A small remote-controlled car picks up its 27 MHz signal with this piece, which connects by being clamped under an M2 screw, between the top of a plastic rail and a bare pad on the underside of the receiver board; at its other screw the board stands on a 0.8 mm washer and has to lie level. From the screw's axis at the rail's top face, it may reach 37 mm outwards and 170 mm up, the rail's edge is 9 mm out, and loose motor and battery leads cross the car on the inner side. Children handle it, so no wire end may be sharp, and 20,000 a year are needed.

The washer sets the wire at 0.8 mm, so the board lies level. I use stainless 304, which needs no plating at the contact and springs back from light knocks. It is hard to solder, but clamping makes that unnecessary.

One wire, about 187 mm long, makes the whole piece on a wire bender. An eye of 290° with a 2.4 mm opening goes round the screw. An arm of about 29 mm leads out across the rail, and a 140 mm upright follows. The upright stands well outside the rail, away from the leads, and the top is 144 mm above the rail. At 27 MHz any antenna of this size is far too short to be efficient, so I use most of the height allowed, and the range has to be tested.

The tip is bent back through three quarters of a turn into a blunt loop, 4 mm across. Every bend has the same 1.6 mm radius, for one tool.

CAD program (FreeCAD, mm):

```python
"""Antenna. An eye about the origin, an arm along +x, and the upright."""

import math

import FreeCAD as App
import Part
from FreeCAD import Vector

ANTENNA_WIRE = 0.8
ANTENNA_BEND_R = 1.6
ANTENNA_ARM = 28.8
EYE_ANGLE = 290
ANTENNA_RISE = 140

r, z = ANTENNA_BEND_R, ANTENNA_WIRE / 2

eye = Part.makeCircle(r, Vector(0, 0, z), Vector(0, 0, 1), 270 - EYE_ANGLE, 270)
arm_end = Vector(ANTENNA_ARM, -r, z)
arm = Part.makeLine(Vector(0, -r, z), arm_end)
knee_end = arm_end + Vector(r, 0, r)
knee_mid = arm_end + Vector(r * math.sqrt(0.5), 0, r * (1 - math.sqrt(0.5)))
knee = Part.Arc(arm_end, knee_mid, knee_end).toShape()
top = knee_end + Vector(0, 0, ANTENNA_RISE)
upright = Part.makeLine(knee_end, top)
hook = Part.Arc(top, top + Vector(-r, 0, r), top + Vector(-r, 0, -r)).toShape()
path = Part.Wire([eye, arm, knee, upright, hook])

start = eye.FirstParameter
profile = Part.Wire(
    Part.makeCircle(ANTENNA_WIRE / 2, eye.valueAt(start), eye.tangentAt(start))
)
antenna = path.makePipeShell([profile], True, False)

result = antenna
Part.show(result)
```
